- Closes the service opening under a robot, through which its lift belt is changed.
- Datum: centre of the belly; the base plate's underside is 24 mm above the floor, and at least 15 mm must stay free.
- Opening, alike in all four quarters: x = ±100 up to y = ±125, then out to x = ±133 between y = ±137 and ±173, ending at y = ±185, but at ±175 within x = ±60.
- M4 threads in the base plate: (±106, ±70), (±140, ±138), (±40, ±182).
- Heads of M5 screws that hold the lift, 9.5 mm across and 2.8 mm high: (±123, ±182), (±123, ±128). They must stay in place when the opening is bared.
- Other covers begin at x = ±113 between y = ±113; the frame ends at y = ±197.
- Floor dust, no load; 300 a year.

One flat sheet covers the whole opening, so a single cover bares everything. It follows the opening's shape: 294 × 388 mm overall, with a waist 224 mm wide up to y = ±118. The edge laps the opening by 12 mm at the waist, 14 mm at the wide parts and 9 mm at the ends. It stops 1 mm short of the covers beside it.

The lift's screws must not come out with the hatch, so eight 12 mm holes pass over their 9.5 mm heads. Twelve 4.5 mm holes take M4 screws.

It carries only itself, and thickness costs ground clearance. I use 1.5 mm DC01. With button heads 2.2 mm high, the lowest point is 24 − 1.5 − 2.2 = 20.3 mm above the floor. The piece is laser cut, has no bends and is powder coated against rust.

CAD program (FreeCAD, mm):

```python
"""Belt hatch."""

import FreeCAD as App
import Part
from FreeCAD import Vector

DECK_L = 750
SKIN = 1.5
HEAD_WAY = 12
HATCH = [(112, 118), (147, 118), (147, 194)]  # a quarter of the hatch's outline
CLEAR = {3: 3.4, 4: 4.5, 5: 5.5, 6: 6.6, 8: 9}  # ISO 273, medium
SIDES = (-1, 1)


def four(x, y):
    return [(i * x, j * y) for j in SIDES for i in SIDES]


def quartered(quarter, r, thick):
    """A plate with an outline that is alike on both sides and at both ends, from its rear right quarter, with rounded corners."""
    half = quarter + [(-x, y) for x, y in quarter[::-1]]
    points = [Vector(x, y, 0) for x, y in half + [(-x, -y) for x, y in half]]
    outline = Part.makePolygon(points + points[:1])
    plate = Part.Face(outline).extrude(Vector(0, 0, thick))
    corners = [e for e in plate.Edges if e.BoundBox.ZLength > thick / 2]
    return plate.makeFillet(r, corners)


LIFT_FIX = four(123, 182) + four(123, 128)  # all outside the belt's loop
HATCH_SCREWS = four(106, 70) + four(140, 138) + four(40, 182)


def holes(piece, spots, d):
    """Holes in the piece, right through."""
    return piece.cut([Part.makeCylinder(d / 2, 2 * DECK_L, Vector(x, y, -DECK_L)) for x, y in spots])


hatch = quartered(HATCH, 6, SKIN)
hatch = holes(hatch, HATCH_SCREWS, CLEAR[4])
hatch = holes(hatch, LIFT_FIX, HEAD_WAY)  # the lift's screws stay in when the hatch is off

result = hatch
Part.show(result)
```
